On a robot's base stands an upright steel box with battery wiring inside. It is a sawn piece of hollow section, open at both ends, and it needs a top.

- Box section: 50 × 200 mm outside, 4 mm wall, 8 mm outer corners, 85 mm tall.
- Two long M5 screws pass down inside the box into the base and hold the whole stack. From the section's centre they stand at (13, 87) and (−13, −87) mm.
- The sawn end is not quite flat, so a rubber gasket, 2 mm thick when squeezed, lies on it.
- A gutter on the turning part of the robot sweeps past 13 mm above the box's end. Screw heads, 5 mm high, must stay below it.
- Dust and splashes, IP54.
- Quantity: 400 a year.

Height is the tight dimension. Of the 13 mm under the gutter, the gasket takes 2 and the screw heads 5. A 3 mm plate uses 10 in all and leaves 3 mm of clearance.

The lid also clamps the box to the base, with only two screws at opposite corners, 176 mm apart. It therefore has to press the gasket along its length, and I choose 3 mm steel for stiffness rather than thinner sheet. Even so, solid rubber is too stiff for this lid. To squeeze it from 2.5 to 2 mm takes about 0.7 MPa, or 970 N on the two long walls between the screws, and that would bow the plate by 2.8 mm: the middle would stay open. I therefore ask the gasket's designer for closed-cell sponge rubber, 2.5 mm thick, that yields as far at 0.05 MPa or less, and for the same in its twin under the box, which the same screws squeeze. The plate then bows 0.2 mm, which leaves 0.3 mm of squeeze in the middle for the uneven saw cut. The screws are tightened only until the gasket beside them is 2 mm thick, and threadlocker keeps them there.

Its outline follows the box, 50 × 200 mm with 8 mm corners, so nothing sticks out towards the turning parts. Two 5.5 mm holes pass the screws. They open into the box inside the gasket's line, where bare screw heads would let splashes in, so each head is bedded in sealant. That takes no height, but it has to be renewed whenever the lid comes off. It is laser-cut S235, flat, with no bends or threads, and powder coated.

The part in build123d (millimetres).

```python
"""Junction lid. x and y are measured from the robot's upright turning axis, so the box section's centre lies at JUNCTION_AT; z = 0 is the lid's underside."""

import math
from collections import namedtuple
from build123d import *

STOCK = 3  # on cast faces that are machined
PITCH = {3: 0.5, 4: 0.7, 5: 0.8, 6: 1, 8: 1.25, 10: 1.5, 12: 1.75, 16: 2}
CLEAR = {3: 3.4, 4: 4.5, 5: 5.5, 6: 6.6, 8: 9, 10: 11, 12: 13.5, 16: 18}
SHEET = 3
JUNCTION_AT = (284, -38)
JUNCTION_SIZE = (50, 200)


def spot(way, at, level):
    place = list(at)
    place.insert("XYZ".index(way[1]), level)
    return Vector(*place)


def sense(way):
    return 1 if way[0] == "+" else -1


def facing(way, at, level):
    """A place on a face, with z along its way."""
    return Plane(spot(way, at, level), x_dir=spot(way, (1, 0), 0), z_dir=spot(way, (0, 0), sense(way))).location


def polar(r, angle, at=(0, 0)):
    return (at[0] + r * math.cos(math.radians(angle)), at[1] + r * math.sin(math.radians(angle)))


def four(w, h, at=(0, 0)):
    return [(at[0] + i * w / 2, at[1] + j * h / 2) for i, j in ((1, -1), (1, 1), (-1, 1), (-1, -1))]


def oblong(w, h, r, at=(0, 0)):
    return [(*p, r) for p in four(w - 2 * r, h - 2 * r, at)]


def arcs(outline, grow=0):
    """Start, middle, end, radius and swept angle of each arc of an outline that is grown outward."""
    normals = [math.degrees(math.atan2(b[1] - a[1], b[0] - a[0]) - math.acos((a[2] - b[2]) / math.dist(a[:2], b[:2]))) for a, b in zip(outline, outline[1:] + outline[:1])]
    found = []
    for (u, v, r), first, last in zip(outline, normals[-1:] + normals, normals):
        sweep = (last - first) % 360 if r > 0 else -((first - last) % 360)
        found.append((*(polar(r + grow, first + sweep * t, (u, v)) for t in (0, 0.5, 1)), r + grow, sweep))
    return found


def wire(way, outline, level, grow=0):
    if len(outline) == 1:
        return Wire.make_circle(outline[0][2] + grow, Plane(facing("+" + way[1], outline[0][:2], level)))
    bends, edges = arcs(outline, grow), []
    for bend, following in zip(bends, bends[1:] + bends[:1]):
        edges.append(Edge.make_three_point_arc(*(spot(way, p, level) for p in bend[:3])))
        edges.append(Edge.make_line(spot(way, bend[2], level), spot(way, following[0], level)))
    return Wire(edges)


def prism(way, outline, start, end):
    return Solid.extrude(Face(wire(way, outline, start)), spot(way, (0, 0), end - start))


def spun(profile, way="+Z", at=(0, 0)):
    """A solid of revolution from (radius, level) points; a third number rounds that corner."""
    points = [spot(way, (at[0] + p[0], at[1]), p[1]) for p in profile]
    face = Face(Wire.make_polygon(points))
    for point, p in zip(points, profile):
        if len(p) > 2:
            face = face.fillet_2d(p[2], [min(face.vertices(), key=lambda v: (Vector(v) - point).length)])
    return Solid.revolve(face, 360, Axis(spot(way, at, 0), spot(way, (0, 0), 1)))


Flat = namedtuple("Flat", "note way outline level stock", defaults=(STOCK + 1,))  # an open face
Pocket = namedtuple("Pocket", "note way outline top bottom")
Bore = namedtuple("Bore", "note way at d top bottom cored lead", defaults=(0, 0))  # cored: the diameter that is already there
Boss = namedtuple("Boss", "note way at d outer top bottom lead", defaults=(0,))
Drilled = namedtuple("Drilled", "note way places d top bottom point", defaults=("cone",))  # point: cone, flat or reamed


def tap_drill(cut):
    """Pitch, core diameter and drilled depth of a tapped hole."""
    pitch = cut.pitch or PITCH[cut.d]
    return pitch, round((cut.d - pitch) * 20) / 20, cut.depth + (4 if cut.through else 2) * pitch


def cutters(cut):
    """What a feature takes away."""
    up = sense(cut.way)
    if isinstance(cut, Flat):
        return [prism(cut.way, cut.outline, cut.level, cut.level + up * cut.stock)]
    if isinstance(cut, Pocket):
        return [prism(cut.way, cut.outline, cut.bottom, cut.top)]
    if isinstance(cut, Bore):
        r = cut.d / 2
        mouth = [(r, cut.top - up * cut.lead), (r + cut.lead, cut.top)] if cut.lead else [(r, cut.top)]
        return [spun([(0, cut.bottom), (r, cut.bottom), *mouth, (0, cut.top)], cut.way, cut.at)]
    if isinstance(cut, Boss):
        r = cut.d / 2
        end = [(r - cut.lead, cut.top), (r, cut.top - up * cut.lead)] if cut.lead else [(r, cut.top)]
        return [spun([*end, (r, cut.bottom), (cut.outer / 2, cut.bottom), (cut.outer / 2, cut.top)], cut.way, cut.at)]
    if isinstance(cut, Drilled):
        r = cut.d / 2
        profile = [(r, cut.top), (r, cut.bottom), (0, cut.bottom - up * (cut.point != "flat") * r * math.tan(math.radians(20)))]
    else:
        _, core, deep = tap_drill(cut)
        end, floor = cut.top - up * cut.depth, cut.top - up * deep
        profile = [(cut.d / 2, cut.top), (cut.d / 2, end), (core / 2, end), (core / 2, floor), (0, floor - up * core / 2 * math.tan(math.radians(20)))]
    return [spun([*profile, (0, cut.top)], cut.way, at) for at in cut.places]


def machine(cuts):
    """Takes each feature off the part that is being built."""
    for cut in cuts:
        add(cutters(cut), mode=Mode.SUBTRACT)


JUNCTION_SCREWS = [(JUNCTION_AT[0] + i * 13, JUNCTION_AT[1] + i * 87) for i in (-1, 1)]
Plate = namedtuple("Plate", "outline thickness holes drilled", defaults=((), ()))


def rounds(places, d):
    return [[(*at, d / 2)] for at in places]


JUNCTION_LID = Plate(oblong(*JUNCTION_SIZE, 8, JUNCTION_AT), SHEET, rounds(JUNCTION_SCREWS, CLEAR[5]))  # the screw heads are bedded in sealant
sizes = JUNCTION_LID

with BuildPart() as piece:
    add(prism("+Z", sizes.outline, 0, sizes.thickness))
    for hole in sizes.holes:
        add(prism("+Z", hole, 0, sizes.thickness), mode=Mode.SUBTRACT)
    machine(sizes.drilled)

result = piece.part
```
